We need the joint between a thruster and the leg that it hangs from, under the stern of a small boat.

Work from the centre of the bolt pattern on top of the thruster's duct. There is a flat cast face, 80 across the boat, that reaches 24 forward and 28 aft. Its four M5 threads are 12 deep, at 30 to each side and 14 fore and aft. A 13 mm motor lead comes up 8 forward of centre and must go on inside the leg without chafing. The leg is 40 x 40 x 3 aluminium tube, upright and centred on the pattern.

The propeller's axis is 90 below the face, and thrust peaks at 175 N, ahead or astern. It is always under water. A depot must be able to take the thruster off the leg with a hex key. Yearly need: 200.

A flat plate welded to the tube's end turns the leg into something that bolts on. It is laser-cut from 6 mm 5052 and painted.

Thrust makes 175 × 0.09 = 16 N m at the joint. The screw rows are 28 apart fore and aft, so each of the two loaded screws pulls with about 280 N. They stand 10 outside the tube's wall. Half the plate's depth, 27 mm, has a modulus of 162 mm³ there, which gives 17 MPa.

The plate is 80 wide, like the cast face. Fore and aft it is 54, which leaves 7 beyond the tube on each side for the weld. An M5 cap head, 8.5 across, still has almost 6 to the tube's wall, so the key gets in. An M5 x 16 screw uses 10 of the 12 mm thread.

The 16 mm hole, 8 forward of centre, opens inside the tube. It takes a rubber bush round the lead.

CAD program (CadQuery, mm):

```python
"""Stalk foot."""

import cadquery as cq

DOUBLER = 6
CLEAR = {3: 3.4, 4: 4.5, 5: 5.5, 6: 6.6, 8: 9}  # ISO 273 medium
DUCT_BOSS = (80, 90, 52)
BOSS_HOLES, BOSS_MID = (60, 28), 24
LEAD_Z = 16
LEAD_BUSH = 16
STALK = 40


result = (
    cq.Workplane("XY")
    .rect(DUCT_BOSS[0], STALK + 14)
    .extrude(DOUBLER)
    .edges("|Z")
    .fillet(6)
    .cut(
        cq.Workplane("XY")
        .rarray(*BOSS_HOLES, 2, 2)
        .circle(CLEAR[5] / 2)
        .extrude(DOUBLER)
    )
    .cut(
        cq.Workplane("XY")
        .center(0, LEAD_Z - BOSS_MID)
        .circle(LEAD_BUSH / 2)
        .extrude(DOUBLER)
    )
)
```
